Design the moving part of a pneumatic jet valve for hot-melt glue at 120 °C. It shuts on a carbide seat lapped for a 3 mm ball; each closing stroke throws one drop.

All heights are from the lowest point of that ball, valve shut. Above the seat the part runs through a 3 mm rod seal, a guide of 3.05 mm bore and a 3 mm ring, all below z = 35. There the air cylinder begins: bore 11.975 mm, straight up to z = 49, with its air port at z = 36. Air at 0.6 MPa lifts the part. A spring, 9.4 mm outside and 7.2 mm inside, returns it with 25 to 27 N; its upper seat is at z = 87.8 and it needs about 43 mm of fitted length. A stop screw with its end at z = 86.5 must limit the lift to 1.5 mm.

The part goes in from above and comes out for cleaning. It must not wear at the seat or bend. 300 a year.

Needle, piston and stop rod are one piece, so no joint can work loose under the blows. It is turned from 420 stainless, then hardened and ground, because the ball hammers on carbide and the 3 mm stem runs in seals.

The piston is 11.92 mm across, 0.055 mm under the bore. It runs from z = 38.5 to 44.5, above the air port, and leaves the spring 43.3 mm. Less the stem it has 106 mm², so 0.6 MPa lifts with 64 N against 27 N at most. Its groove, 9.4 mm across and 2 mm wide, holds a 1.5 mm ring at about 14% squeeze. A 0.5 mm chamfer leads the piston in.

Above it a 5 mm tail stands inside the spring and ends at z = 85, 1.5 mm below the stop screw. A short cone joins stem and piston.

The part weighs about 13 g. With 25 N behind it, it closes in some 1.2 ms, air and friction aside.

The model, in build123d:

```python
"""Needle. Needle and piston are one piece; the origin is the ball's tip."""

from build123d import *

LEAD_IN = 0.5
CYLINDER_D = 12
NEEDLE_D = 3
NEEDLE_L = 85
NEEDLE_TAIL_D = 5
PISTON_H, PISTON_Z, PISTON_PLAY, PISTON_GROOVE = 6, 38.5, 0.08, (9.4, 2)


def about(size, middle=0):
    return middle - size / 2, middle + size / 2


def half_section(points):
    """The outline (radius, z) of a round piece."""
    with BuildSketch(Plane.XZ) as sketch:
        Polygon(*points, align=None)
    return sketch.sketch


r, tail, outer, root = NEEDLE_D / 2, NEEDLE_TAIL_D / 2, (CYLINDER_D - PISTON_PLAY) / 2, PISTON_GROOVE[0] / 2
(low, high), top = about(PISTON_GROOVE[1], PISTON_Z + PISTON_H / 2), PISTON_Z + PISTON_H
with BuildPart() as needle:
    with Locations((0, 0, r)):
        Sphere(r)
    revolve(half_section([(0, r), (r, r), (r, PISTON_Z - 1), (r + 1, PISTON_Z), (outer - LEAD_IN, PISTON_Z), (outer, PISTON_Z + LEAD_IN),
                          (outer, low), (root, low), (root, high), (outer, high), (outer, top), (tail, top), (tail, NEEDLE_L), (0, NEEDLE_L)]), Axis.Z)

result = needle.part
```
